Please design the live contact of a 63 A vehicle inlet. We need 40,000 a year.

Measure from the shoulder in the plastic block that stops the pin when the connector is pulled out. Forward, the pin passes a 6.3 mm hole and ends 28 mm from the shoulder. Its diameter there is 6 mm by standard, and the last 4 mm is an insulating plastic end, moulded on, which must never come off.

Behind the shoulder is a plain bore, 11.2 mm widening to 11.4 over 11.5 mm, and the pin must keep water from passing there. A tube of 9 mm bore and 10.8 outside presses on the pin 6.9 mm behind the shoulder and runs back to 26 mm.

The installer crimps on a 16 mm² fine-stranded wire and wants to see that it is fully in. A connector may push it straight back with 100 N. Stay under 3.5 A/mm², through 10,000 matings.

Current and wear decide the material: copper, in a free-cutting tellurium grade, turned from bar and silver-plated. The 6 mm nose has 28 mm², so 63 A makes 2.2 A/mm².

An 11 mm collar, 6.9 long, fills the space between shoulder and tube and takes the force both ways. Its groove, 2.1 wide down to 9.1 mm, holds a 9 x 1.5 O-ring, which the bore squeezes by 28%.

The crimp barrel is 8 mm outside, leaving 0.5 mm all round inside the tube, with a 5.8 bore 14 mm deep for the wire. A 1 mm sight hole near the bore's floor shows the strands. The barrel's section there is about 22.7 mm², 2.8 A/mm², the highest in the pin.

The metal nose stops at 24 mm. Beyond it a stud with a 2.4 neck and a 3.4 head keys the plastic end, which cannot pull off without shearing. The collar's edges are chamfered 0.3 to enter the bore.

CAD program (build123d, mm):

```python
"""Power pin."""

from build123d import *

FACE_Z = 6
PIN_SETBACK = 4
WELL_Z = 38
POWER_PIN = dict(nose=6, collar=11, root=9.1, cord=1.5, barrel=8, bore=5.8, length=16)  # 16 mm2
PIN_COLLAR_L, GLAND_RATIO, PIN_EDGE, PIN_POINT, BARREL_FLOOR, SIGHT_Z, SIGHT_D = 6.9, 1.4, 0.3, 0.8, 2, 10.5, 1
NOSE_L = WELL_Z - FACE_Z - PIN_SETBACK
TIP_L = 4
DRILL_POINT = 0.18
STUD_L, STUD_D, STUD_NECK, STUD_NECK_L = 2.8, 3.4, 2.4, 1.5
UP = (Align.CENTER, Align.CENTER, Align.MIN)


def level(z):
    return Plane.XY.offset(z)


def contact_pin(reach, nose, collar, root, cord, barrel, bore, length, stud=False):
    """Nose, collar with its O-ring groove, and crimp barrel with a sight hole. The collar's front is z = 0."""
    with BuildPart() as pin:
        Cylinder(collar / 2, PIN_COLLAR_L, align=UP)
        chamfer(pin.edges().filter_by(GeomType.CIRCLE), PIN_EDGE)
        Cylinder(barrel / 2, PIN_COLLAR_L + length, align=UP)
        chamfer(pin.edges().sort_by(Axis.Z)[-1], PIN_EDGE)
        with Locations(level(-reach)):
            Cylinder(nose / 2, reach, align=UP)
        if stud:  # keys the insulating tip
            with Locations(level(-reach - STUD_L)):
                Cylinder(STUD_NECK / 2, STUD_L, align=UP)
                Cylinder(STUD_D / 2, STUD_L - STUD_NECK_L, align=UP)
        else:
            chamfer(pin.edges().sort_by(Axis.Z)[0], PIN_POINT)
        with BuildSketch(Plane.XZ):
            with Locations((root / 2, PIN_COLLAR_L / 2)):
                Rectangle(cord, GLAND_RATIO * cord, align=(Align.MIN, Align.CENTER))
            with Locations((0, PIN_COLLAR_L + BARREL_FLOOR)):
                Polygon((0, -DRILL_POINT * bore), (bore / 2, 0), (bore / 2, length), (0, length), align=None)
        revolve(mode=Mode.SUBTRACT)
        with BuildSketch(Plane.YZ), Locations((0, SIGHT_Z)):
            Circle(SIGHT_D / 2)
        extrude(amount=barrel, mode=Mode.SUBTRACT)
    return pin.part


result = contact_pin(NOSE_L - TIP_L, **POWER_PIN, stud=True)
```
